Inside a robot's head, this part clamps the display, holds the electronics and joins the head to the neck. Mm from the face's centre: x to the robot's left, z up, depth rearward.

Display back: depth 9.1, 165 x 100. Its flat lead leaves it at x -46, z -22. Frame bosses for 2.6 screws at (±34, ±56), same depth.
Tilt servo: axis along x at depth 44, z -35.5. Its mounting face is at depth 32, with M2 threads at x 6.4 and -7.6, z -31.5 and -7.5, reached from the front only.
Main board: 140 x 48, front face at depth 15, centre z 26, holes at ±66, ±20 from there. A heat spreader at depth 20.8 has holes at ±24, ±29 from the board's centre and presses on a pad in the board's middle.
The neck's left upright, 3 thick at x 16.25 to 19.25, must stop the head 22° either way from rest, where the face leans back 8° from it. With the upright vertical, its front edge lies 7 ahead of the servo's axis at the axis's height, 0.5 ahead at 30 above it and 7.6 ahead at 50.5 below it, with straight lines between.

Leaning on the head puts 5.5 N m on the rear stop. Live electronics: the material must not feed a fire. 10,000 yearly.

One moulding can do all three jobs if everything stands on a flat plate. It is flame-retardant PC-ABS, 3 mm thick and 160 mm wide, and lies flat on the display's back.

The servo's face is 20 mm behind the plate. A hollow box bridges that distance, with walls of about 1.8 mm and a 2 mm floor. It is open to the front, so the servo's screws go in from there before the display covers it.

Two webs stop the head. Their ends are cut to lie flat on the neck's upright at 22°. The rear stop bears about 25 mm from the axis: 5.5 / 0.025 = 220 N on roughly 8 x 2.1 mm, or 13 MPa.

Bosses with pilot holes carry board and spreader at their two depths, and four plain posts back the board against the thermal pad. A slot lets the display's flat lead through, and two pegs grip the neck lead. The mould opens straight.

CAD program (FreeCAD, mm):

```python
"""Head chassis. Clamps the display and carries the main board and the tilt servo"""

import math
import FreeCAD as App
import Part
from FreeCAD import Vector
from itertools import product as each

LEAN = 8  # the face leans back by this much in the middle of the tilt range
NECK_Y = -3
TILT_Y, TILT_Z = -15, 192
FACE_AHEAD, FACE_ABOVE = 44, 35.5  # the middle of the face from the tilt axis
DRAFT = 0.75
SMALL_PILOT, SMALL_CLEAR, SMALL_BOSS = 1.6, 2.3, 4.4  # 2 mm thread-forming and M2 screws
CLEAR = 2.9
BOSS = 5.6
PLATE, FRAME_T = 2, 3  # thickness of the box's floor, and of the flat plate on the display
FACE_BACK = 4.1
PANEL_T = 4
GASKET_FITTED = 1
PANEL_BACK = FACE_BACK + GASKET_FITTED + PANEL_T
HEAD_SCREWS = [(x, z) for x, z in each((-34, 34), (-56, 56))]
SPOT_FACE = 0.4
HEAD_COMB = (27, -22)
TILT_STOP, STOP_HORN = 22, 30  # two degrees past the range, and how far the yoke's horn stands above the tilt axis
MAIN_BOARD, MAIN_Y, MAIN_Z = (140, 48, 1.6), 15, 26
MAIN_HOLES = [(x, z) for x, z in each((-66, 66), (-20, 20))]
MODULE_T = 3
PAD_FITTED = 1.2
MODULE_POSTS = [(x, MAIN_Z + z) for x, z in each((-21, 21), (-12, 12))]
SPREADER_Y = MAIN_Y + MAIN_BOARD[2] + MODULE_T + PAD_FITTED
SPREADER_HOLES = [(x, z) for x, z in each((-24, 24), (-29, 29))]
LARGE = ((-11, 34), 24, 26.5)
SIDE_HOLES = [(x, z) for x, z in each((4, 28), (-6.25, -20.25))]
NECK_JAW = 16.25
JAW_T = 3
SERVO_INSET = 3.6  # the servo's top face from the neck's upright
YOKE_Z = 141.5
MAIN_SOCKETS = {"neck": (47, 9), "display": (-46, 7), "camera": (0, 55), "microphones": (47, 43), "antenna": (40, 25), "left bar": (62, 36.5), "right bar": (-62, 36.5),
                "left touch": (62, 15.5), "right touch": (-62, 15.5), "crown touch": (38, 45.5), "touch glass": (-28, 7), "service": (66.3, 26)}


def tan(degrees):
    return math.tan(math.radians(degrees))


def polygon(points, r=0):
    """A closed wire through the points, with its corners rounded to r."""
    if not r:
        return Part.makePolygon([*points, points[0]])
    corners = []
    for i, p in enumerate(points):
        a = (points[i - 1] - p).normalize()
        b = (points[(i + 1) % len(points)] - p).normalize()
        half = a.getAngle(b) / 2
        reach = r / math.tan(half)
        middle = (a + b).normalize() * (r / math.sin(half) - r)
        corners.append((p + a * reach, p + middle, p + b * reach))
    edges = []
    for i, (start, middle, end) in enumerate(corners):
        edges.append(Part.Arc(start, middle, end).toShape())
        edges.append(Part.LineSegment(end, corners[(i + 1) % len(corners)][0]).toShape())
    return Part.Wire(edges)


def prism(points, way, r=0):
    """A polygon drawn along a vector."""
    return Part.Face(polygon(points, r)).extrude(way)


def rectangle(xs, zs, y):
    return [Vector(xs[0], y, zs[0]), Vector(xs[1], y, zs[0]), Vector(xs[1], y, zs[1]), Vector(xs[0], y, zs[1])]


def rib(xs, ys, zs, draft=DRAFT, r=0):
    """A block that has these sizes at its tip, which points along +y, and grows toward its root."""
    xs, ys, zs = sorted(xs), sorted(ys), sorted(zs)
    grow = (ys[1] - ys[0]) * tan(draft)
    root = rectangle((xs[0] - grow, xs[1] + grow), (zs[0] - grow, zs[1] + grow), ys[0])
    tip = rectangle(xs, zs, ys[1])
    return Part.makeLoft([polygon(root, r and r + grow), polygon(tip, r)], True, True)


def span(middle, size):
    return middle - size / 2, middle + size / 2


def peg(root, tip, d, draft=DRAFT):
    """A round boss or cored hole of diameter d at its tip, growing toward its root."""
    root = Vector(*root)
    way = Vector(*tip) - root
    if draft:
        return Part.makeCone(d / 2 + way.Length * tan(draft), d / 2, way.Length, root, way)
    return Part.makeCylinder(d / 2, way.Length, root, way)


def pin(a, b, d):
    return peg(a, b, d, 0)


def cored(mouth, floor, d):
    """A deep pilot hole with draft, of diameter d halfway down."""
    return peg(mouth, floor, d - (Vector(*floor) - Vector(*mouth)).Length * tan(0.55), 0.55)


def comb(x, y, z, gap, height):
    """Two pegs between which a lead is pressed, to keep a pull off its plug. The lead runs along z."""
    return [peg((px, y, z), (px, y + height, z), 2.4) for px in span(x, gap + 2.4)]


def both_sides(points):
    """An outline that is symmetric about x = 0, from its right half."""
    return [*points, *((-x, y) for x, y in reversed(points))]


def upright():
    """The outline of the yoke's left upright, drawn across it. It has a horn for the tilt stops."""
    y = TILT_Y - NECK_Y
    top = [(y + 11, TILT_Z), (y + 4.5, TILT_Z + STOP_HORN), (y - 0.5, TILT_Z + STOP_HORN)]
    side = [(y - 7.6, YOKE_Z), (y + 16, YOKE_Z), *top, (y - 6.95, TILT_Z)]
    return prism([Vector(-30, v, w) for v, w in side], Vector(60, 0, 0))


TILT_SCREWS = [(NECK_JAW - SERVO_INSET + z, x - FACE_ABOVE) for x, z in SIDE_HOLES]
PLATFORM_Y = FACE_AHEAD - LARGE[1] / 2
CHASSIS_BACK = PANEL_BACK + FRAME_T
HEAD_BOSSES = [*((x, MAIN_Y, MAIN_Z + z) for x, z in MAIN_HOLES), *((x, SPREADER_Y, MAIN_Z + z) for x, z in SPREADER_HOLES)]


def platform_hollow():
    return rib(span(0, 26), (PANEL_BACK - 1, PLATFORM_Y - PLATE), (-35, -4), r=2)


def tilt_stop(angle, root, tip):
    """A web whose end lies flat on the yoke's left upright when the head is tilted forward by this angle. root and tip: from and to in z."""
    side = [(CHASSIS_BACK, root[0]), (CHASSIS_BACK, root[1]), (PLATFORM_Y + 3, tip[1]), (PLATFORM_Y + 3, tip[0])]
    web = prism([Vector(0, y, z) for y, z in side], Vector(30, 0, 0))
    web = web.common(rib(span(NECK_JAW + JAW_T / 2, 2.1), (CHASSIS_BACK, PLATFORM_Y + 3), (-70, 0), 0.55))
    tilt = App.Placement(Vector(0, FACE_AHEAD, -FACE_ABOVE), App.Rotation(Vector(1, 0, 0), LEAN - angle))
    yoke = tilt * App.Placement(Vector(0, NECK_Y - TILT_Y, -TILT_Z), App.Rotation())
    return web.cut(upright().transformed(yoke.toMatrix()))


outline = both_sides([(39, -60.5), (41, -49), (80, -49), (80, 51), (41, 51), (39, 62)])
chassis = prism([Vector(x, PANEL_BACK, z) for x, z in outline], Vector(0, FRAME_T, 0), 3)

solids = [rib(span(0, 29.6), (CHASSIS_BACK, PLATFORM_Y), (-36.8, -2.2), r=3.8)]
solids += [peg((x, CHASSIS_BACK, z), (x, y, z), SMALL_BOSS) for x, y, z in HEAD_BOSSES]
solids += [rib((s * 14, s * 76), (CHASSIS_BACK, CHASSIS_BACK + 3.5), span(z, 1.3)) for s, z in each((1, -1), (-11, -33))]
solids += [peg((x, CHASSIS_BACK, z), (x, MAIN_Y, z), 3) for x, z in MODULE_POSTS]  # they back the board against the thermal pad
solids += [tilt_stop(-TILT_STOP, (-27, -9.6), (-16, -10)), tilt_stop(TILT_STOP, (-58, -42), (-56, -50))]
solids += comb(HEAD_COMB[0], CHASSIS_BACK, HEAD_COMB[1], 2.8, 8)
chassis = chassis.multiFuse(solids).removeSplitter()

holes = [platform_hollow(), *(pin((x, CHASSIS_BACK - SPOT_FACE, z), (x, CHASSIS_BACK, z), BOSS) for x, z in HEAD_SCREWS)]
holes += [cored((x, y, z), (x, PANEL_BACK, z), SMALL_PILOT) for x, y, z in HEAD_BOSSES]
holes += [pin((x, PANEL_BACK, z), (x, CHASSIS_BACK, z), CLEAR) for x, z in HEAD_SCREWS]
holes += [pin((x, PANEL_BACK, z), (x, PLATFORM_Y, z), SMALL_CLEAR) for x, z in TILT_SCREWS]
holes.append(prism(rectangle(span(MAIN_SOCKETS["display"][0], 40), span(-22, 14), PANEL_BACK), Vector(0, FRAME_T, 0), 3))  # the display's flat lead
holes += [prism(rectangle(span(x, 26), span(MAIN_Z, 24), PANEL_BACK), Vector(0, FRAME_T, 0), 4) for x in (-42, 0, 42)]
for hole in holes:
    chassis = chassis.cut(hole)

result = chassis.removeSplitter()
Part.show(result)
```
